We need a bracket for an adjustable stop on a welded jig. The stop is an M10 × 20 hexagon screw with a locknut; its head is the stop face, so it has to be set by a few millimetres and then stay put. The screw lies level and square to a rail of 30 × 10 mm flat steel. Its axis is 70 mm below the rail's underside and 20 mm in from the rail's end. The outer side, where the head stands, must be free.

Somebody will lean on it: count on 300 N along the screw. It sits beside a laser cut, in spatter. One per jig, 60 a year.

A plain tab hanging from the rail is enough: 6 mm S235, cut from plate and welded by its top edge to the rail's underside.

The push decides the width. 300 N at 70 mm makes 21 N m at the weld. With a 53 mm edge the plate sees 66 N/mm² there. The tab runs 15 mm from the screw toward the rail's end and 38 mm the other way, so the whole edge lies under the rail with 5 mm left at its end.

The M10 thread is tapped straight into the plate. Six millimetres give four turns, and the locknut takes out the slack, so no nut has to be welded on. Below and beside the hole 9 to 10 mm of steel remain. The two lower corners are rounded by 5 mm, because hands pass them; the upper ones stay square for the weld.

The part in build123d (millimetres):

```python
"""Jig tail: the tab that carries the stop screw.

The origin lies on the screw's axis, in the tab's inner face. x points to the rail's end, y up to the rail's underside at y = 70, and z out to the screw's head.
"""

from collections import namedtuple
from math import acos, atan2, cos, degrees, dist, pi, radians, sin, tan
from build123d import *

def polar(r, angle, about=(0, 0)):
    return (about[0] + r * cos(radians(angle)), about[1] + r * sin(radians(angle)))


PITCH = {3: 0.5, 4: 0.7, 5: 0.8, 6: 1, 8: 1.25, 10: 1.5, 12: 1.75, 16: 2}
ACROSS = {"X": (0, 1, 2), "Y": (1, 0, 2), "Z": (2, 0, 1)}


def spot(side, level, point=(0, 0)):
    place = dict(zip(ACROSS[side[-1]], (level, *point)))
    return Vector(place[0], place[1], place[2])


def sign(side):
    return -1 if side[0] == "-" else 1


def on(side, level, point=(0, 0), turn=0):
    """The place whose z points to that side."""
    return Plane(spot(side, level, point), spot(side, 0, (1, 0)), spot(side, sign(side))).location * Rot(0, 0, turn)


def corners(*points):
    """The outline of a polygon (u, v, corner radius)."""
    circles = []
    for a, b, c in zip(points[-1:] + points[:-1], points, points[1:] + points[:1]):
        before, after = atan2(b[1] - a[1], b[0] - a[0]), atan2(c[1] - b[1], c[0] - b[0])
        bend = (after - before + pi) % (2 * pi) - pi
        r = b[2] if bend > 0 else -b[2]
        circles.append((*polar(r / cos(bend / 2), degrees(before + bend / 2) + 90, b), r))
    return circles


def outline(circles, side="Z", level=0):
    if len(circles) == 1:
        return Wire.make_circle(circles[0][2], Plane(on(side[-1], level, circles[0][:2])))
    normals = [degrees(atan2(b[1] - a[1], b[0] - a[0]) - acos((a[2] - b[2]) / dist(a[:2], b[:2]))) for a, b in zip(circles, circles[1:] + circles[:1])]
    edges = []
    for k, (a, b) in enumerate(zip(circles, circles[1:] + circles[:1])):
        sweep = (normals[k] - normals[k - 1]) % (360 if a[2] > 0 else -360)
        arc = [spot(side, level, polar(a[2], normals[k - 1] + sweep * f, a)) for f in (0, 0.5, 1)]
        if a[2]:
            edges.append(Edge.make_three_point_arc(*arc))
        edges.append(Edge.make_line(arc[2], spot(side, level, polar(b[2], normals[k], b))))
    return Wire(edges)


def sketch(circles, side="Z", level=0):
    return Face(outline(circles, side, level))


def prism(side, circles, start, end):
    return Solid.extrude(sketch(circles, side, start), spot(side, end - start))


def section(points):
    return Face(Wire.make_polygon([(r, 0, z) for r, z in points]))


def spun(points, at=Location()):
    """A body of revolution from (r, z), or from (r, z, corner radius)."""
    face = sketch(corners(*points), "Y") if len(points[0]) == 3 else section(points)
    return Solid.revolve(face, 360, Axis.Z).moved(at)


Cut = namedtuple("Cut", "kind name side level at d depth more", defaults=(0, 0, 0))


def tapped(name, side, level, points, d, depth, pitch=0):
    return [Cut("tap", name, side, level, points, d, depth, pitch or PITCH[d])]


def lead_in(cut):
    return 1 if cut.d > 60 else 0.5


def pilot(cut):
    """Diameter and depth of the drill that makes a hole, or goes before its tap or reamer."""
    return {"drill": (cut.d, cut.depth), "ream": (cut.d - 0.2, cut.depth + 1), "tap": (round(cut.d - cut.more + 0.01, 1), cut.depth + 3 * cut.more)}[cut.kind]


def drill_point(d):
    return d / 2 / tan(radians(70))


def removed(cut):
    """The bodies that a feature takes away."""
    out = sign(cut.side)
    if cut.kind == "face":
        return [prism(cut.side, cut.at, cut.level, cut.level + out * cut.depth)]
    if cut.kind == "pocket":
        return [prism(cut.side, cut.at, cut.level, cut.level - out * cut.depth)]
    r = cut.d / 2
    if cut.kind in ("bore", "seat"):
        mouth = [(r, -lead_in(cut)), (r + lead_in(cut), 0)] if cut.kind == "seat" else [(r, 0)]
        points = [(0, -cut.depth), (r, -cut.depth), *mouth]
    else:
        d, deep = pilot(cut)
        points = [(0, -deep - drill_point(d)), (d / 2, -deep)] + ([] if cut.kind == "drill" else [(d / 2, -cut.depth), (r, -cut.depth)]) + [(r, 0)]
    tool = spun(points + [(0, 0)])
    return [tool.moved(on(cut.side, cut.level, point)) for point in cut.at]


def machine(cuts):
    """Takes the features off the piece that is being built."""
    for faces in (True, False):
        if bodies := [body for cut in cuts if (cut.kind == "face") == faces for body in removed(cut)]:
            add(bodies, mode=Mode.SUBTRACT, clean=False)


JIG_LUG_T = 6
JIG_TAIL_DROP = 70
JIG_SCREW_CUTS = tapped("stop screw", "+Z", JIG_LUG_T, [(0, 0)], 10, JIG_LUG_T + 4)
circles = corners((-38, -14, 5), (15, -14, 5), (15, JIG_TAIL_DROP, 0), (-38, JIG_TAIL_DROP, 0))
thickness = JIG_LUG_T
holes = ()
cuts = JIG_SCREW_CUTS

with BuildPart() as flat:
    with BuildSketch() as blank:
        add(sketch(circles))
        for d, points in holes:
            with Locations(*points):
                Circle(d / 2, mode=Mode.SUBTRACT)
    extrude(blank.sketch, thickness, dir=(0, 0, 1))
    machine(cuts)

result = flat.part
```
